- Lower half of a centrifuge's windowed lid. It closes the lid's cover from below and carries window, hinges, gas springs and lock striker.
- Datum: window axis, cover's lower edge; z up, y back, in mm.
- Cover: 448 x 477 inside, with a block in each corner that reaches 4.5 in from both walls. M4 screws enter at z = 20: sides at y = ±170, rear (with the hinges) at x = ±100, ±140.
- Glass: 346 across, 5.2 kg, underside at z = 8.5. Vacuum sinks it 1.5, and it must stay free. A gasket 2 thick, 334 to 352 across, lies under its edge.
- Window frame: six M4 studs on radius 187.
- Vessel rim: 326 across, rises to z = 6 within the lid. Rubber kerbs below reach z = 1.
- Striker: M8 at y = -208, pulled with up to 95 N.
- Gas-spring lugs: 28 x 40 feet underneath, centred at (±151, 136), each pulled with up to 290 N.
- 300 a year.

Screwed into the cover, this sheet turns the lid into a closed box, which is far stiffer than either half alone. It is 2 mm DC01 steel, laser-cut, bent and powder coated.

Its height is tight. The sheet lies from z = 2 to 4, 1 mm above the kerbs. With the gasket on it that makes 6, and the sunken glass stands at 7, so 1 mm stays free and vacuum never loads the lid.

The opening is 334 mm across. It supports the whole gasket, catches 6 mm of the glass's edge when the lid is raised, and leaves 4 mm round the vessel's rim.

Lips 30 mm high stand up inside the cover and take eight M4 clinch nuts. The striker gets an M8 clinch nut, because 2 mm of sheet is less than two turns of that thread.

At each side I leave 0.3 mm to the cover; two coats of 0.08 mm use about half of it. The rear lip lies flush, so that the hinge screws clamp solid metal.

The model, in build123d:

```python
"""Lid liner. Its z counts from the sheet's underside, 2 above the cover's lower edge.
HEIGHT, DECK and the heights worked out from them count from the bench, 286 below that edge."""

from build123d import *

UP = (0, 0, 1)
RIGHT = (1, 0, 0)
BACK = (0, 1, 0)
BASE = (Align.CENTER, Align.CENTER, Align.MIN)
CUT = Mode.SUBTRACT
HEIGHT = 340
THIN, THICK = 1.5, 2
LID_W = 451
LID_L = 480
CORNER = 6
DECK = 283
REAR = LID_L / 2
SIDE = LID_W / 2 - THIN
HIGH_ROW = DECK - 20
PANEL_SCREWS = (-170, 0, 170)
CLINCH = {4: (5.4, 7.9, 2), 6: (8.7, 11, 4), 8: (10.5, 12.7, 5.5)}  # clinch nuts: shank, body, height
TRIM_T = 2
BAND = 8
GUARD_T = 4
GLASS_D, GLASS_T, GASKET_T, GASKET_LAP = 346, 25, 2, 6  # full vacuum bends it to 4.7 MPa
FLOAT_UP = 1.5
FLOAT_DOWN = 2.5
LINER_LIP = 30
LINER_PLAY = 0.3
FRAME_STUD_R = 187
FRAME_TOP = HEIGHT - THIN - TRIM_T - GUARD_T
GLASS_Z = FRAME_TOP - BAND - THIN - GASKET_T - FLOAT_UP - GLASS_T
LINER = GLASS_Z - FLOAT_DOWN - GASKET_T - THICK
HINGE_X = 120
LEAF_PITCH = 40
HINGE_Z = DECK + 1.5
LID_ROW = 2 * HINGE_Z - HIGH_ROW
LOCK_Y = -208
STRIKER_NECK = 8


def at(x, y, z, way=UP):
    """A place whose z points along way."""
    return Plane((x, y, z), x_dir=BACK if way[0] else RIGHT, z_dir=way).location


def ring(r, count, z, way=UP, start=0):
    return [Rot(0, 0, start + 360 * i / count) * at(r, 0, z, way) for i in range(count)]


def behind(places, stack):
    """Where the nuts of these screws stand, behind a stack of sheet."""
    return [p * Pos(0, 0, -stack) * Rot(180, 0, 0) for p in places]


def grid(size):
    return [(x * size[0] / 2, y * size[1] / 2) for x in (-1, 1) for y in (-1, 1)]


LEAF_X = [s * HINGE_X + d * LEAF_PITCH / 2 for s in (-1, 1) for d in (-1, 1)]
DECK_HINGE_SCREWS, LID_HINGE_SCREWS = ([at(x, REAR + THICK, z, BACK) for x in LEAF_X] for z in (HIGH_ROW, LID_ROW))
LID_SCREWS = [at(s * LID_W / 2, y, LID_ROW, (s, 0, 0)) for s in (-1, 1) for y in PANEL_SCREWS[::2]]
LINER_NUTS = behind(LID_SCREWS, THIN + LINER_PLAY + THICK) + behind(LID_HINGE_SCREWS, THIN + 2 * THICK)
STRIKER_NUT = at(0, LOCK_Y, LINER + THICK)
FRAME_STUDS = ring(FRAME_STUD_R, 6, LINER)


def folded(corners, thickness, plane):
    """The section of a bent sheet, whose metal lies left of a line through the corners."""
    with BuildSketch(plane) as sketch:
        with BuildLine():
            FilletPolyline(*[c[:2] for c in corners], radius=[c[2] for c in corners[1:-1]])
            offset(amount=thickness, side=Side.LEFT)
        make_face()
    return sketch.sketch


def tray(half, front, rear, t, sides, ends, sides_from=None):
    """A sheet with four flanges, bent up if their heights are positive and down if not; its corners are relieved."""
    r, way = 2 * t, 1 if sides > 0 else -1
    with BuildPart() as part:
        lengthwise = [(front, ends), (front, 0, r), (rear, 0, r), (rear, ends)][::way]
        extrude(folded(lengthwise, t, Plane.YZ), half - r, both=True)
        start = sides_from or front + r
        across = [(-half, sides), (-half, 0, r), (half, 0, r), (half, sides)][::way]
        extrude(folded(across, t, Plane.XZ.offset(-start)), rear - r - start, dir=BACK)
    return part.part


def holes(places, d, base=0, depth=7):
    """Holes at the places of fasteners, in a piece whose origin stands at the height base."""
    with Locations(*[Pos(0, 0, -base) * p for p in places]):
        Cylinder(d / 2, 2 * depth, mode=CUT)


def rod(d, z0, z1, mode=Mode.ADD):
    with Locations((0, 0, z0)):
        Cylinder(d / 2, z1 - z0, align=BASE, mode=mode)


def slab(size, z0, z1, mode=Mode.ADD, centre=(0, 0)):
    with Locations((*centre, z0)):
        Box(*size, z1 - z0, align=BASE, mode=mode)


with BuildPart() as part:
    add(tray(SIDE - LINER_PLAY, THIN + 2 * LINER_PLAY - REAR, REAR - THIN, THICK, LINER_LIP, LINER_LIP))
    for corner in grid((LID_W, LID_L)):
        slab((2 * CORNER + 3, 2 * CORNER + 3), 0, LINER_LIP, CUT, corner)
    rod(GLASS_D - 2 * GASKET_LAP, 0, THICK, CUT)
    holes(LINER_NUTS, CLINCH[4][0], LINER)
    holes([STRIKER_NUT], CLINCH[STRIKER_NECK][0], LINER)
    holes(FRAME_STUDS, 4, LINER)

result = part.part
```
